One half of the joint between a drone's skid and its two legs. The halves close on the plane that holds all three tube axes. We need 600 halves a year, and the station workshop must be able to open the joint to change a bent leg.

Set zero on the skid's axis, midway between the legs. The skid is a carbon tube of 20 mm that runs straight through. The legs are 16 mm tubes. Their axes leave the skid's axis at 15 mm to each side and lean outward by 23° from square. Each leg ends 15.5 mm from the skid's axis, measured along the leg.

The ground is 17 mm below the skid's axis, because foam sleeves lift it. In the hardest normal landing the whole joint passes 239 N from skid to legs. It gets mud, water and soot, and must not crush the carbon tube.

Three tubes meeting at odd angles would need long milling or a mould of their own, so the half is printed in PA12 by laser sintering. It is symmetrical end to end, so two copies face each other and one shape serves both sides.

The body is 92 mm long and 26 mm across round the skid, which leaves 3 mm of wall. Four ribs stiffen it at 30 mm, still 2 mm off the ground. The leg sockets are 21 mm across and reach 40 mm up each leg, so they grip about 24 mm of tube. A 6.2 mm web joins them.

Each half stops 0.3 mm short of the middle plane, so the bolts pinch the tubes before the halves touch. Three bolts sit beside the legs. Two more pass through the skid itself, in tall bosses, and keep it from sliding or turning.

CAD program (build123d, mm):

```python
"""Tee half. x runs along the skid, y up the legs; two halves face each other across z = 0."""

import math
from build123d import *

UP = (0, 0, 1)
ON, UNDER = (Align.CENTER, Align.CENTER, Align.MIN), (Align.CENTER, Align.CENTER, Align.MAX)
SIDES = (-1, 1)


def sin(angle):
    return math.sin(math.radians(angle))


def cos(angle):
    return math.cos(math.radians(angle))


def both_sides(half):
    """An outline from its right half."""
    return [*half, *[(-x, *rest) for x, *rest in half[::-1] if x]]


def facing(point, way):
    """A place whose z axis points along way."""
    return Plane(point, z_dir=way).location


CLEAR = {2: 2.4, 2.5: 2.9, 3: 3.4, 4: 4.5}
SKID_X = 219
SKID_Z = 17
SKID_D = 20
LEG_D = 16
LEG_KNEE = (146, 125, 264)
LEG_FOOT_Y = 15
LEG_SHORT = 15.5
LEG_SPLAY = math.degrees(math.atan2(SKID_X - LEG_KNEE[0], LEG_KNEE[2] - SKID_Z))
TEE_L, TEE_D, TEE_RIB_D, TEE_RIBS, TEE_SOCKET, TEE_GAP, TEE_WEB = 92, 26, 30, (-43, -14, 14, 43), (21, 40), 0.6, 6.5
TEE_SKID_BOLTS, TEE_PINCH, TEE_BOSS = [(-30, 0), (30, 0)], [(-40, 18), (0, 20), (40, 18)], (8.5, 14.5)


def rounded(corners):
    """A face through corners (x, y, radius)."""
    with BuildSketch() as outline:
        Polygon(*[c[:2] for c in corners], align=None)
        for x, y, r in corners:
            if r:
                fillet(outline.vertices().sort_by_distance((x, y, 0))[0], r)
    face = outline.sketch.face()
    return face if face.normal_at().Z > 0 else -face


def drilled(places, d, depth):
    """Holes that go in along -z of each place."""
    with Locations(*places):
        Cylinder(d / 2, depth, align=UNDER, mode=Mode.SUBTRACT)


def level(points, z, way=UP):
    return [facing((x, y, z), way) for x, y in points]


TEE_RAKE = math.degrees(math.atan2(LEG_KNEE[1] - LEG_FOOT_Y, (LEG_KNEE[2] - SKID_Z) / cos(LEG_SPLAY)))

legs = [facing((s * LEG_FOOT_Y, 0, 0), (s * sin(TEE_RAKE), cos(TEE_RAKE), 0)) for s in SIDES]
with BuildPart() as half:
    with Locations(Rot(0, 90, 0)):
        Cylinder(TEE_D / 2, TEE_L)
    with Locations(*[Pos(x, 0, 0) * Rot(0, 90, 0) for x in TEE_RIBS]):
        Cylinder(TEE_RIB_D / 2, 4)
    with Locations(*legs):
        Cylinder(TEE_SOCKET[0] / 2, TEE_SOCKET[1], align=ON)
    extrude(rounded(both_sides([(TEE_L / 2 - 0.5, 0, 0), (TEE_L / 2 - 0.5, 24, 5), (LEG_FOOT_Y + 14, 28, 0)])), TEE_WEB)
    with Locations(*TEE_SKID_BOLTS):
        Cylinder(TEE_BOSS[0] / 2, TEE_BOSS[1], align=ON)
    split(bisect_by=Plane.XY.offset(TEE_GAP / 2))
    drilled([facing((TEE_L, 0, 0), (1, 0, 0))], SKID_D, 2 * TEE_L)
    drilled([leg * Pos(0, 0, TEE_SOCKET[1]) for leg in legs], LEG_D, TEE_SOCKET[1] - LEG_SHORT + 0.3)
    drilled(level([*TEE_SKID_BOLTS, *TEE_PINCH], TEE_BOSS[1]), CLEAR[3], TEE_BOSS[1])

result = half.part
```
